The right edge of an engine bonnet needs a cover that closes the side and carries the hinges of two lids. Sizes are x from the machine's middle, y from the bonnet's rear and z from the ground. Three upright frames, at y 2 to 10, 936 to 944 and 1,570 to 1,578, support it; their outer faces are at x 273 and z 748, with a 48 mm corner radius. A 40 mm square rail, also with its face at x 273, runs behind it from z 650 to 690. The lids end at x 203, and five hinge leaves need flat ground from x 209 to 224 on top. Seven 9 mm blind nuts in the rail must come through, at (y, z) 360, 680; 636, 680; 390, 664; 606, 664; 838, 670; 1,040, 674 and 1,265, 674. The lower edge is at z 610. Rain and branches; 300 a year.

The frames already give the shape, so this is one sheet with one large bend. DC01, 2 mm thick, bends and welds well and comes out flush at x 275 and z 750. The inside radius is 48 mm, to lie on the frames' corners.

The top runs in to x 205, which leaves a 2 mm gap to the lids. After the bend, 20 mm of it is flat, from 205 to 225, just enough for the hinge leaves. The length is 1,576 mm, from the first frame's outer face to the last one's.

The seven holes are 9 mm, drilled together with the rail once the sheet is welded to it, so that the nuts go through both. The things screwed there hang on the rail; the sheet is only clamped between. At 300 a year, laser cutting and bending need no press tool.

The part in FreeCAD (millimetres):

```python
"""Bonnet right."""

import math
import FreeCAD as App
import Part
from FreeCAD import Vector


def polar(radius, angle, centre=(0, 0)):
    return centre[0] + radius * math.cos(math.radians(angle)), centre[1] + radius * math.sin(math.radians(angle))


SHEET = 2
BONNET_HALF, BONNET_LENGTH, BONNET_TOP, BONNET_R, SHELF_Z = 275, 1580, 750, 50, 612
LID_HALF = 203
LID_GAP = 2
TOP_RAIL_Z = 670
TRAY_SCREWS = [(360, 680), (636, 680)]
LID_SCREWS = [(390, 664), (606, 664)]
STRAP_Z = (674, 366)
CAP_SCREW = (838, TOP_RAIL_Z)
STRAP_Y = (1040, 1265)
RIVET_NUT_HOLE = 9

PANEL_Z = SHELF_Z - SHEET
TOP_RAIL_SCREWS = [*TRAY_SCREWS, *LID_SCREWS, CAP_SCREW, *((y, STRAP_Z[0]) for y in STRAP_Y)]


def bonnet_side():
    edge = LID_HALF + LID_GAP
    bend = (BONNET_HALF - BONNET_R, BONNET_TOP - BONNET_R)

    def point(x, z):
        return Vector(x, SHEET, z)

    def arc(radius):
        return Part.Arc(*(point(*polar(radius, angle, bend)) for angle in (0, 45, 90))).toShape()

    inside = BONNET_HALF - SHEET
    under = BONNET_TOP - SHEET
    section = Part.Wire([
        Part.LineSegment(point(BONNET_HALF, PANEL_Z), point(BONNET_HALF, bend[1])).toShape(),
        arc(BONNET_R),
        Part.LineSegment(point(bend[0], BONNET_TOP), point(edge, BONNET_TOP)).toShape(),
        Part.LineSegment(point(edge, BONNET_TOP), point(edge, under)).toShape(),
        Part.LineSegment(point(edge, under), point(bend[0], under)).toShape(),
        arc(BONNET_R - SHEET),
        Part.LineSegment(point(inside, bend[1]), point(inside, PANEL_Z)).toShape(),
        Part.LineSegment(point(inside, PANEL_Z), point(BONNET_HALF, PANEL_Z)).toShape(),
    ])
    return Part.Face(section).extrude(Vector(0, BONNET_LENGTH - 2 * SHEET, 0))


part = bonnet_side()
for y, z in TOP_RAIL_SCREWS:
    start = Vector(BONNET_HALF - SHEET - 1, y, z)
    part = part.cut(Part.makeCylinder(RIVET_NUT_HOLE / 2, SHEET + 2, start, Vector(1, 0, 0)))

result = part
Part.show(result)
```
